- Job: hold the bed of a small belt conveyor down on the base plate of a classroom trainer. Four are used, two on each long side.
- Datum: the line where the bed's side face meets the plate.
- Bed: an aluminium profile 20 mm high. A T-slot 6 mm wide runs along its side, centred 10 mm up, and takes M4 slot nuts.
- Base plate: one M4 threaded hole for each piece, 13 mm out from the datum.
- The conveyor is slid into place first, then fixed; screws must be reachable from the side and from above.
- Load: a hand pushing sideways with 100 N, 160 mm up, tips the 80 mm wide bed and lifts one piece with 200 N.
- Dry classroom. 400 a year.

The piece joins two faces at right angles, so stock aluminium angle, 20 x 20 x 3 mm, already has the form. It only needs sawing to 40 mm and drilling.

The upright is as high as the bed and has two 4.5 mm holes at 10 mm height, 24 mm apart. Two slot nuts keep the angle from turning about one screw. The foot has one 4.5 mm hole, 13 mm out and midway along.

The 200 N lift acts 11.5 mm from the foot's screw, which gives 2.3 N m. Across the foot at the hole, 35.5 mm of metal 3 mm thick, that is about 43 MPa, well under the alloy's yield. The foot runs on 7 mm beyond the screw, and this heel presses on the plate when the upright is pulled up. The screw then carries about 530 N, which is little for M4.

The part in FreeCAD (millimetres):

```python
"""Bed angle. Along z: the foot lies along x, the upright along y."""

import FreeCAD as App
import Part
from FreeCAD import Vector

BACK = Vector(0, 1, 0)
RIGHT = Vector(1, 0, 0)
SIDES = (-1, 1)
CLEAR = {3: 3.4, 4: 4.5, 5: 5.5, 6: 6.6, 8: 9.0}
SMALL = 20
ANGLE_L, ANGLE_LEG, ANGLE_T, ANGLE_PITCH, ANGLE_OUT = 40, 20, 3, 24, 13


def bore(d, depth, point, way):
    """A plain hole down from point, against way."""
    return Part.makeCylinder(d / 2, depth, point, -way)


low = Vector(0, 0, -ANGLE_L / 2)
foot = Part.makeBox(ANGLE_LEG, ANGLE_T, ANGLE_L, low)
upright = Part.makeBox(ANGLE_T, ANGLE_LEG, ANGLE_L, low)
angle = foot.fuse(upright).removeSplitter()

holes = [bore(CLEAR[4], ANGLE_T, Vector(ANGLE_OUT, ANGLE_T, 0), BACK)]
for s in SIDES:
    holes.append(bore(CLEAR[4], ANGLE_T, Vector(ANGLE_T, SMALL / 2, s * ANGLE_PITCH / 2), RIGHT))
angle = angle.cut(holes)

result = angle
Part.show(result)
```
